Accessories such as a work lamp and a level switch have to be bolted under the rim of a grain tank extension, on any of its eight panels. Please design the mounting point. It should also brace the rim's upright leg against the sloping sheet. Two sit on each panel, 3200 a year.

Datum: the rim's top outer edge. The rim is 2 mm steel with 3 mm inside bends: a leg 50 mm down, a flange 30 mm inward from its top, and a lip 15 mm down from the flange. From the leg's foot the sheet slopes down and inward at 27°.

An accessory of up to 2 kg hangs on one 5/16 in bolt that runs parallel to the rim, 40 mm inward and 30 mm down. It may come from the left or the right. Grain flows over the sheet and mustn't be trapped.

An accessory can come from either side, so the part needs two faces square to the rim, each with a 9 mm hole. A U does that: two cheeks folded back from a front, 130 mm wide, in 3 mm S235. It is laser cut and folded with a 3 mm inside radius, then welded in.

The cheeks start 16 mm down, so they pass 1 mm under the rim's lip. They bear on the upright leg and on the first 40 mm of the sheet, and so tie the two together. Their heel is rounded by 3 mm to sit in the bend between them.

The front stands 58 mm inward, clear of the lip, and is 30 mm high. It ends about 31 mm above the sheet, so grain runs out underneath instead of piling up in the bracket.

The model, in CadQuery:

```python
"""Rim bracket. Drawn from the rim's top outer edge; its cheeks pass under the lip and bear on leg and sheet."""

from math import cos, radians, tan
import cadquery as cq

SHEET = 2
PLATE = 3
BEND = 3
BOLT_HOLE = 9
SLOPE = 27
RIM_LEG = 50
COS = cos(radians(SLOPE))
TAN = tan(radians(SLOPE))
BRACKET_W, BRACKET_D, BRACKET_HIGH, BRACKET_LOW, BRACKET_HOLE = 130, 58, 16, 46, (-40, -30)


def on_sheet(y):
    """The point of the sheet's upper face that lies y from the rim's outer edge."""
    return y, y * TAN + SHEET / COS - RIM_LEG


half, heel, notch = BRACKET_W / 2, on_sheet(-SHEET), (4 * PLATE - BRACKET_D, -BRACKET_LOW)

inside = (
    cq.Workplane("XY", origin=(0, PLATE - BRACKET_D, -2 * RIM_LEG))
    .box(BRACKET_W - 2 * PLATE, BRACKET_D, 2 * RIM_LEG, centered=(True, False, False))
    .edges("|Z and <Y")
    .fillet(BEND)
)
channel = (
    cq.Workplane("XY", origin=(0, -BRACKET_D, -2 * RIM_LEG))
    .box(BRACKET_W, BRACKET_D, 2 * RIM_LEG, centered=(True, False, False))
    .edges("|Z and <Y")
    .fillet(BEND + PLATE)
    .cut(inside)
)

profile = (
    cq.Workplane("YZ", origin=(-half, 0, 0))
    .polyline([
        (-SHEET, -BRACKET_HIGH),
        (-BRACKET_D, -BRACKET_HIGH),
        (-BRACKET_D, -BRACKET_LOW),
        notch,
        on_sheet(BRACKET_HOLE[0]),
        heel,
    ])
    .close()
    .moveTo(*BRACKET_HOLE)
    .circle(BOLT_HOLE / 2)
    .extrude(BRACKET_W)
    .edges(
        cq.selectors.NearestToPointSelector((0, *heel))
        + cq.selectors.NearestToPointSelector((0, *notch))
    )
    .fillet(BEND)
)

result = channel.intersect(profile)
```
